An outdoor drone needs an upper body shell (20,000 a year) that closes its hull at z = 11.5 mm, or 13.5 ahead of y = −69, and covers four arm ends, set 38° off the x axis on 4 mm dowels at (±54.7, ±56.7) and (±68.2, ±39.4), under clamping plates at z = 13.5; x runs sideways and y aft from the craft's centre, z up from the arms' underside. Flush at z = 17 it takes a 2 mm thick hatch, 70 x 127 mm from y = −73, with 1 mm for a squeezed gasket and six 2.2 mm screws at x = ±29, y = −67, −14 and 48; on it lies a 0.9 kg pack, 78 mm wide and up to z = 85, under two 20 x 1.2 mm straps at y = ±23.5, through 10 g landings. The camera nose needs screws at (±23, −86) and a flat cable at y = −89, the tail M4 screws from both sides at y = 81.5, z = 22.5, and a hole at (40.1, 90.2) for the satellite receiver's 2.2 mm lead. The shell also keeps down the motor leads' 4.6 mm sockets, which lie on saddles in the hull, 52.5 mm out along each arm, with their tops at z = 9.1. Rain may drain from it into the hull outside x = ±37, where a dam and drains keep it from the boards.

The pack presses down with 0.9 × 9.81 × 10 = 88 N on landing, so the hatchway gets a ledge all round, tied to the skirts by ribs. The ledge lies at z = 14, which leaves the gasket its 1 mm. A boss at each hatch screw rises to z = 15 and stops the hatch there.

I mould the deck in PA6-GF30 with a 2 mm floor. Its wings step down to z = 13.5, leaving 2 mm over the arm ends for the plates to clamp.

Upright walls at x = ±62.5 rise to z = 30.5. The straps pass over them and lean inward by about 26° to the pack's top, which steadies it sideways. They return through slots of 21 x 3 mm, formed by a slide on each side of the mould.

A 1.5 mm collar keeps water on the deck out of the cable's window. Two lugs, 4.2 mm thick, take M4 heat-set inserts for the tail.

CAD program (CadQuery, mm):

```python
"""Deck."""

from math import atan2, copysign, cos, radians, sin, tan
import cadquery as cq

ARM_ANGLE = 38  # from the cross axis
QUARTERS = [(1, -1), (-1, -1), (-1, 1), (1, 1)]  # front left, front right, rear right, rear left
WALL = 2
THIN_WALL = 1.6
RIB = 1.2
DRAFT = 1
PLAY = 0.2
CORNER, ROOT = WALL / 2, WALL / 4  # radii of the inside corners between walls, and at the roots of ribs and bosses
CLEAR = 3.4
SMALL_PILOT = 1.75
SMALL_BOSS = 4.6
ARM_WIDTH, ARM_DEPTH = 30, 13.5
TENON_END = 86.5
ROOT_SCREW, ROOT_SPREAD = 78, 22
SLEEVE = 4
SLEEVE_HOLE = SLEEVE + PLAY
BULLET = 4.6
BULLET_SADDLE = 52.5
UPPER_HEEL = [(57, 67), (50.5, 67), (50.5, 48), (64, 48), (64, 35), (71.5, 35)]  # x, y of the corners that lie on the deck
SPINE = 46  # half width
NOSE_TIP, NOSE_SHOULDER, NOSE_BACK = -120, -107, -79
NOSE_FACE = 34  # half width at the foot
WING_FRONT, WING_CORNER, COVE = 69, 54, 4.2
DECK_REAR, RAIL_END, RAIL_INSIDE = 61, 96, 36.5
DECK_LOW, DECK_TOP, RIM_TOP, RIM = 11.5, 17, 18, 2.5
WING_HOLES = [(74, -12.5), (72, 0), (74, 12.5)]
STRAP_WALL, STRAP_WALL_TOP = 62.5, 30.5
STRAP_WALL_FOOT, STRAP_WALL_CREST = 45.5, 35  # half lengths
DECK_SLOT, DECK_SLOT_WIDTH = 40, 4.5
DECK_SLOTS = [(-57, 20), (0, 17), (48, 16)]  # middle, length
NOSE_WINDOW, NOSE_COLLAR = (0, -89, 20, 4), 1.5  # middle and size, for the camera's flat cable; height of the collar round it
TAIL_HOLE = (40.1, 90.2, 3, 6.5)  # middle and size, for the satellite receiver's lead
HATCH_HALF, HATCH_FRONT, HATCH_REAR, HATCH_CORNER, LEDGE = 35, -73, 54, 5, 4  # under the pack
HATCH_SCREWS = [(x, y) for x in (-29, 29) for y in (-67, -14, 48)]
HATCH_RELIEF = (10, 0.8)  # in the hatchway's rear edge, for the stub of the hatch's gate
SEAL_FITTED = 1
LEDGE_TOP = DECK_TOP - WALL - SEAL_FITTED
DECK_RIBS = [(-68, WALL), (-44, THIN_WALL), (-22, RIB), (22, RIB), (37, THIN_WALL)]  # place and thickness
DECK_BOSS_END = 9.5
NOSE_SCREWS = [(-23, -86), (23, -86)]
LUG_FACE, LUG_THICK, LUG, LUG_AT = 41.2, 4.2, 10, (81.5, 22.5)
TAIL_INSERT = 5.6
DAM_TOP = 4.5
NOSE_ROWS = [(NOSE_BACK, 45.5, 85, 12), (NOSE_SHOULDER, 44.6, 83.5, 11), (NOSE_TIP, NOSE_FACE, 76.5, 4)]
TAIL_ROWS = [(74, 0), (84, 0.8), (96, 3.2), (108, 7.2)]
TAIL_FRONT = TAIL_ROWS[0][0]
STRAP = 1.2
STRAP_WIDTH = 20
STRAP_AT = 23.5
STRAP_SLOT, STRAP_SLOT_LOW = (STRAP_WIDTH + 1, 3), DECK_TOP + STRAP + 0.1 - 3
UP = (True, True, False)


def slope(angle):
    return tan(radians(angle))


def on_arm(station, across):
    """x, y of a point on the rear left arm."""
    a = radians(ARM_ANGLE)
    return station * cos(a) - across * sin(a), station * sin(a) + across * cos(a)


def both_sides(half):
    """A closed outline from its half at +x."""
    return [*half, *[(-x, y) for x, y in reversed(half)]]


def four(points):
    return [(sx * x, sy * y) for sx, sy in QUARTERS for x, y in points]


def oblong(x0, x1, y0, y1):
    return [(x0, y0), (x1, y0), (x1, y1), (x0, y1)]


def outline(points, z, inset=0):
    """A closed wire at height z, with each side moved inward by inset."""
    following = [*points[1:], points[0]]
    turn = copysign(1, sum(a[0] * b[1] - a[1] * b[0] for a, b in zip(points, following)))
    corners = []
    for (x0, y0), (x, y), (x1, y1) in zip([points[-1], *points[:-1]], points, following):
        before, after = atan2(y - y0, x - x0), atan2(y1 - y, x1 - x)
        middle, reach = (before + after) / 2, turn * inset / cos((after - before) / 2)
        corners.append(cq.Vector(x - reach * sin(middle), y + reach * cos(middle), z))
    return cq.Wire.makePolygon(corners, close=True)


def drafted(points, root, tip, draft=DRAFT, inset=0):
    """A prism with the given outline at height root, narrowing toward tip."""
    more = abs(tip - root) * slope(draft)
    ends = [outline(points, root, inset), outline(points, tip, inset + more)]
    return cq.Workplane(obj=cq.Solid.makeLoft(ends, True))


def rounded(x, y, wide, long, corner, low, high):
    """An upright block with rounded corners."""
    return cq.Workplane("XY", origin=(x, y, low)).rect(wide, long).extrude(high - low).edges("|Z").fillet(corner)


def hatchway(grow, corner, low, high):
    """A block with the hatch's outline, larger by grow all round."""
    wide, long = 2 * (HATCH_HALF + grow), HATCH_REAR - HATCH_FRONT + 2 * grow
    return rounded(0, (HATCH_FRONT + HATCH_REAR) / 2, wide, long, corner, low, high)


def across_arms(station, start, end, root, tip):
    """A rib before each tenon, from start to end across its arm."""
    corners = [on_arm(*corner) for corner in oblong(station - THIN_WALL / 2, station + THIN_WALL / 2, start, end)]
    return [drafted([(sx * x, sy * y) for x, y in corners], root, tip) for sx, sy in QUARTERS]


def peg(points, d, root, tip):
    """A boss at each point: d across at height root, narrowing toward tip."""
    radii = d / 2, d / 2 - abs(tip - root) * slope(DRAFT)
    cone = cq.Solid.makeCone(*(radii if tip > root else radii[::-1]), abs(tip - root), cq.Vector(0, 0, min(root, tip)))
    return cq.Workplane("XY").pushPoints(points).eachpoint(lambda place: cone.moved(place))


def bore(points, d, end):
    """A straight hole at each point."""
    return cq.Workplane("XY").pushPoints(points).circle(d / 2).extrude(end)


def at_height(z):
    return lambda edge: all(abs(edge.positionAt(u).z - z) < 0.01 for u in (0, 0.5, 1))


def inside_corners(part, chosen):
    """The chosen sharp edges at which two faces of a part meet in a hollow."""
    solid = part.val()

    def hollow(edge):
        faces = edge.ancestors(solid, "Face").Faces()
        if len(faces) != 2:
            return False
        middle = edge.positionAt(0.5)
        one, other = [face.normalAt(middle) for face in faces]
        return one.cross(other).Length > 0.2 and solid.isInside(middle + (one - other) * 0.05)

    return part.edges().filter(chosen).filter(hollow)


ROOT_HOLES = four([on_arm(ROOT_SCREW, side * ROOT_SPREAD / 2) for side in (1, -1)])
SOCKET_HALF = ARM_WIDTH / 2 + PLAY + WALL + 0.4
WING_TIP = on_arm(TENON_END - PLAY, -SOCKET_HALF)
WING_HEEL = on_arm(TENON_END - PLAY, SOCKET_HALF)
NOSE_PLAN = [(NOSE_FACE, NOSE_TIP), (NOSE_ROWS[1][1], NOSE_SHOULDER), (SPINE, -WING_FRONT)]
SPINE_PLAN = both_sides([*NOSE_PLAN, (SPINE, TAIL_FRONT + 8), (SPINE - 3, RAIL_END), (RAIL_INSIDE, RAIL_END), (RAIL_INSIDE, DECK_REAR)])
WING_PLAN = [(SPINE - 1, WING_FRONT), (WING_CORNER, WING_FRONT), WING_HEEL, WING_TIP]


def deck_room():
    """The hollow under the spine and rails.."""
    return drafted(SPINE_PLAN, DECK_LOW - 1, DECK_TOP - WALL, inset=WALL)


deck = drafted(SPINE_PLAN, DECK_LOW, RIM_TOP)
# Wings over the arm roots
wing = [*WING_PLAN, *[(x, -y) for x, y in reversed(WING_PLAN)]]
for side in (1, -1):
    deck = deck.union(drafted([(side * x, y) for x, y in wing], DECK_LOW, ARM_DEPTH))
deck = inside_corners(deck, at_height(ARM_DEPTH)).fillet(CORNER)
# At the nose the chin rises to meet a narrower band
deck = deck.cut(drafted(oblong(-60, 60, NOSE_TIP - 5, -WING_FRONT - 0.1), DECK_LOW - 1, ARM_DEPTH, draft=3))
# Coves where the wings' front corners meet the spine
for sx in (1, -1):
    cove = [(sx * (SPINE - 1), ARM_DEPTH - 0.5), (sx * (SPINE + COVE), ARM_DEPTH - 0.5), (sx * (SPINE + COVE), ARM_DEPTH + 0.2), (sx * (SPINE - 1), ARM_DEPTH + COVE - 0.5)]
    deck = deck.union(cq.Workplane("XZ", origin=(0, 10.1 - WING_FRONT, 0)).polyline(cove).close().extrude(10, both=True))
deck = deck.cut(deck_room())
# A rim round the floor, open at the rear and broken where the straps pass
deck = deck.cut(drafted(both_sides([*NOSE_PLAN, (SPINE, DECK_REAR + 4)]), RIM_TOP + 0.01, DECK_TOP, inset=RIM))
deck = inside_corners(deck, at_height(DECK_TOP)).fillet(ROOT)
deck = deck.cut(
    cq.Workplane("XY", origin=(0, 0, DECK_TOP))
    .pushPoints([(0, STRAP_AT), (0, -STRAP_AT)])
    .box(2 * SPINE + 2, STRAP_WIDTH + 1, 2, centered=UP)
)
# Walls that the straps pass round; the blend at their roots is cut back where the upper plates lie
for side in (1, -1):
    foot = oblong(side * STRAP_WALL - 1.2, side * STRAP_WALL + 1.2, -STRAP_WALL_FOOT, STRAP_WALL_FOOT)
    crest = oblong(side * STRAP_WALL - 0.9, side * STRAP_WALL + 0.9, -STRAP_WALL_CREST, STRAP_WALL_CREST)
    wall = cq.Workplane(obj=cq.Solid.makeLoft([outline(foot, ARM_DEPTH), outline(crest, STRAP_WALL_TOP)], True))
    margin = CORNER + PLAY
    patch = cq.Workplane("XY", origin=(side * STRAP_WALL, 0, ARM_DEPTH - WALL / 2)).box(
        2 * (1.2 + margin), 2 * (STRAP_WALL_FOOT + margin), WALL / 2, centered=UP
    )
    deck = deck.union(inside_corners(wall.union(patch), at_height(ARM_DEPTH)).fillet(CORNER))
(x0, y1), (_, y0), (x1, _) = UPPER_HEEL[3:]
for sx, sy in QUARTERS:
    deck = deck.cut(drafted(oblong(sx * (x0 - PLAY / 2), sx * x1, sy * y0, sy * y1), ARM_DEPTH + CORNER, ARM_DEPTH))
deck = deck.cut(
    cq.Workplane("XY", origin=(0, 0, STRAP_SLOT_LOW))
    .pushPoints(four([(STRAP_WALL, STRAP_AT)]))
    .box(4, *STRAP_SLOT, centered=UP)
)
# Ribs between the skirts and the hatchway
low = LEDGE_TOP - WALL
for y, thick in DECK_RIBS:
    deck = deck.union(drafted(oblong(-SPINE + 1, SPINE - 1, y - thick / 2, y + thick / 2), DECK_TOP - 1, low))
# The hatchway, with a ledge all round for the gasket and bosses that stop the hatch
deck = deck.union(hatchway(WALL, HATCH_CORNER + WALL, low, DECK_TOP - 1))
roof, front_rib = at_height(DECK_TOP - WALL), DECK_RIBS[0][0]


def under(edge):
    x, y, z = edge.positionAt(0.5).toTuple()
    return abs(x) < SPINE - WALL and low + PLAY < z < DECK_TOP - WALL + PLAY and (roof(edge) or y > front_rib)


deck = inside_corners(deck, under).fillet(CORNER)
deck = deck.cut(hatchway(PLAY, HATCH_CORNER + PLAY, LEDGE_TOP, RIM_TOP))
deck = inside_corners(deck, at_height(LEDGE_TOP)).fillet(ROOT)
deck = deck.cut(hatchway(-LEDGE, HATCH_CORNER - LEDGE, low, LEDGE_TOP))
relief = oblong(-HATCH_RELIEF[0] / 2, HATCH_RELIEF[0] / 2, HATCH_REAR + PLAY - HATCH_RELIEF[1], HATCH_REAR + PLAY + HATCH_RELIEF[1])
deck = deck.cut(drafted(relief, RIM_TOP, LEDGE_TOP))
for x, y in HATCH_SCREWS:
    deck = deck.union(drafted(oblong(x, copysign(HATCH_HALF - 1, x), y - 2, y + 2), LEDGE_TOP, low))
deck = deck.union(peg(HATCH_SCREWS, SMALL_BOSS + 0.3, LEDGE_TOP, DECK_BOSS_END))
deck = deck.union(peg(HATCH_SCREWS, SMALL_BOSS + 0.3, LEDGE_TOP, DECK_TOP - WALL))
deck = deck.cut(bore(HATCH_SCREWS, SMALL_PILOT, DECK_TOP))
# Ribs that keep the motors' sockets down on their saddles
for rib in across_arms(BULLET_SADDLE, -6, 6, DECK_TOP - 1.5, DAM_TOP + BULLET + PLAY / 2):
    deck = deck.union(rib)
# Lugs for the tail cowl, with holes for M4 inserts
(y, z), r = LUG_AT, LUG / 2
for side in (1, -1):
    deck = deck.union(
        cq.Workplane("YZ", origin=(side * (LUG_FACE - LUG_THICK / 2), 0, 0))
        .moveTo(y - r - 0.1, RIM_TOP - 0.5)
        .lineTo(y + r + 0.1, RIM_TOP - 0.5)
        .lineTo(y + r, z)
        .threePointArc((y, z + r), (y - r, z))
        .close()
        .moveTo(y, z)
        .circle(TAIL_INSERT / 2)
        .extrude(LUG_THICK / 2, both=True)
    )
# A collar keeps water on the deck out of the camera cable's window
x, y, wide, long = NOSE_WINDOW
deck = deck.union(
    cq.Workplane("XY", origin=(x, y, DECK_TOP - 0.5))
    .placeSketch(cq.Sketch().rect(wide + 2 * RIB, long + 2 * RIB).vertices().fillet(1.2 + RIB))
    .extrude(NOSE_COLLAR + 0.5, taper=DRAFT)
)
deck = deck.cut(bore(ROOT_HOLES, SLEEVE_HOLE, RIM_TOP))
deck = deck.cut(bore(NOSE_SCREWS, CLEAR, RIM_TOP))
deck = deck.cut(bore([(side * x, y) for side in (1, -1) for x, y in WING_HOLES], CLEAR - 0.2, RIM_TOP))
for y, length in DECK_SLOTS:
    for x in (DECK_SLOT, -DECK_SLOT):
        deck = deck.cut(rounded(x, y, DECK_SLOT_WIDTH, length, 1.5, low, DECK_TOP + NOSE_COLLAR))
for window in (NOSE_WINDOW, TAIL_HOLE):
    deck = deck.cut(rounded(*window, 1.2, low, DECK_TOP + NOSE_COLLAR))

result = deck
```
